In a pipette this rod passes the thumb's stroke to the piston, and the button's turning to the volume screw and the counter. Datum: its lower end, with the plunger up and 200 µL set. At 20 µL the rod and the volume screw stand 14.4 mm lower, and the stroke is shorter by as much.

Interfaces:
- Two hexagonal bores, 3.03 mm across flats, in which it slides: the counter's at 4.3 to 10.3 mm and the volume screw's at 33 to 39 mm. Below the counter's hexagon it passes a 3.7 mm hole.
- A DIN 6799 clip, size 2.3 and 0.6 mm thick, whose upper face bears on the volume screw at 33 mm.
- A button with a hexagonal socket that ends at 100.5 mm, and a 1.2 mm cross pin at 98.95 mm.
- A 2 mm pin that bears on the lower end, which also lands on a disc with a 2.1 mm hole.

Duty: 21 mm of stroke, hundreds of times a day; 0.3 N·m if the setting is forced while locked. Steam at 121 °C. 60,000 a year.

The rod must slide and carry torque at once, so a drawn hexagon bar does most of the work. I use 303 stainless, 3 mm across flats, which leaves 0.03 mm in the bores and machines well. Only the details are cut.

The bar is 100.5 mm long. The lower end is faced, as it is both a bearing face and a stop, and its corners are chamfered to find the bores. The clip's groove is 2.3 mm across and runs from 32.35 to 33 mm. A 1.25 mm cross hole at 98.95 mm takes the pin.

The groove is the weak point, because a forced setting twists the rod through it: 16 x 300 / (π x 2.3³) = 126 MPa of shear. Drawn bar is stronger than annealed, which is a second reason to start from it.

The model, in OpenSCAD:

```openscad
// Plunger rod.

$fn = 96;

PLAY = 0.1;
STROKE = 16;
BLOW_OUT = 2.5;
SECOND_STOP = STROKE + BLOW_OUT;
CEILING_Z = 149;
// the cross pin, which holds the button on the rod
CROSS_Z = 266.45;
CROSS_D = 1.2;
CROSS_L = 12;
ROD_AF = 3;
ROD_Z = CEILING_Z + SECOND_STOP;
ROD_TOP_Z = 268;
CLIP_GROOVE_D = 2.3;
CLIP_T = 0.6;
UPPER_STOP_Z = 200.5;

eps = 0.01;

// Revolves an outline of [radius, height] corners about Z.
module turned(outline) {
    rotate_extrude()
        polygon(outline);
}

module hexagon(af, z0, z1) {
    translate([0, 0, z0])
        cylinder(r = af / 2 / cos(30), h = z1 - z0, $fn = 6);
}

groove_top = UPPER_STOP_Z - ROD_Z;
groove = groove_top - CLIP_T - 0.05;

difference() {
    hexagon(ROD_AF, 0, ROD_TOP_Z - ROD_Z);
    turned([[CLIP_GROOVE_D / 2, groove], [3, groove], [3, groove_top], [CLIP_GROOVE_D / 2, groove_top]]);
    // lead-in; this end bears on the piston's tail, and lands on the stop disc
    turned([[1.4 - eps, -eps], [2, -eps], [2, 0.6]]);
    translate([0, 0, CROSS_Z - ROD_Z])
        rotate([90, 0, 0])
            cylinder(r = (CROSS_D + PLAY / 2) / 2, h = CROSS_L, center = true);
}
```
